Design the end piece that fixes a robot's upper arm tube to the shoulder.

- Datum: the joint face on the shoulder side, z = 0; the tube lies toward +z.
- Shoulder: 108.04 mm bore below z = 0, 10.5 mm deep; twelve M5 threads on a 126 mm circle, from 0° every 30°.
- Screws: M5 × 12 socket heads, needing 9 mm of thread; driven from the tube's side.
- Tube: aluminium, 108 mm outside, starts at z = 6. Its bore is 103 mm for the first 26 mm. It is joined with epoxy and two 3 mm pins at 90° and 270°, 9 mm from its end.
- A sealing ring of 146.8 mm bore lies on the first 2 mm.
- The housing beside it is 150 mm across.
- Wires pass through the middle.
- Load: 545 N m, in bending or twist.
- Quantity: 3,000 a year.

Pilot, face and tube seat must be coaxial, so the foot is turned from 6061-T6 tube and drilled.

A 108 mm pilot, 3 mm long, centres it in the shoulder. The flange is 6 mm thick and 149 mm across. Counterbores 3 mm deep leave 3 mm under the heads, so an M5 × 12 reaches 9 mm into the shoulder. On their circle the heads lie outside the tube, within a key's reach.

The tube slides over a spigot of 102.84 mm, 25 mm long, which leaves 0.08 mm a side for epoxy. In twist the bond sees 545,000 / (π × 102.84 × 25 × 51.4) = 1.3 MPa. The pins set the angle and back it up. The spigot's wall is 4.9 mm and bends at about 15 MPa.

The first 2 mm of the rim are turned to 146.8 mm for the sealing ring. The bore is 93 mm and flares toward the shoulder.

The model, in CadQuery:

```python
"""Upper tube foot. Here the joint face lies at z = 10.5, and z = 0 is the far end of the shoulder's bore; the tube lies toward +z."""

import cadquery as cq

RUN_GAP = 0.5
BOND = 0.04
REBATE = 1.6
SEAL_LAND = 2  # the land on the next link
LARGE_R, LARGE_LIP = 75, 10
LINK_PIN_D = 3
UPPER_TUBE_D = 108
TUBE_WALL, TUBE_SKIM, TUBE_LAP = 3, 0.5, 25  # the ends are bored true for the bond
FOOT_TOP, FOOT_BORE, FOOT_SCREWS, FOOT_SCREW_AT, FOOT_SCREW_SUNK = 16.5, 50, 12, 63, 3
TUBE_PIN_IN = 9

start = LARGE_LIP + RUN_GAP
land_r, land_top = LARGE_R - REBATE, start + SEAL_LAND
rim_r = LARGE_R - 0.5
tube_seat = UPPER_TUBE_D / 2 - TUBE_WALL + TUBE_SKIM - 2 * BOND
tube_end = FOOT_TOP + TUBE_LAP

UPPER_FOOT_PROFILE = [
    (FOOT_BORE, start - 3),
    (FOOT_BORE + 3.5, start - 3), (FOOT_BORE + 4, start - 2.5),
    (FOOT_BORE + 4, start),
    (land_r, start), (land_r, land_top), (rim_r, land_top),
    (rim_r, FOOT_TOP - 2), (rim_r - 2, FOOT_TOP),
    (tube_seat, FOOT_TOP),
    (tube_seat, tube_end - 1), (tube_seat - 1, tube_end),
    (FOOT_BORE - 3.5, tube_end), (FOOT_BORE - 3.5, start)]

foot = (
    cq.Workplane("XZ")
    .polyline(UPPER_FOOT_PROFILE).close()
    .revolve(360, (0, 0), (0, 1))
    .copyWorkplane(cq.Workplane("XY", origin=(0, 0, FOOT_TOP)))
    .polarArray(FOOT_SCREW_AT, 0, 360, FOOT_SCREWS)
    .cboreHole(5.5, 9.5, FOOT_SCREW_SUNK)
)

tube_pins = (
    cq.Workplane("XZ", origin=(0, 0, FOOT_TOP + TUBE_PIN_IN))
    .circle(LINK_PIN_D / 2)
    .extrude(UPPER_TUBE_D / 2, both=True)
)

result = foot.cut(tube_pins)
```
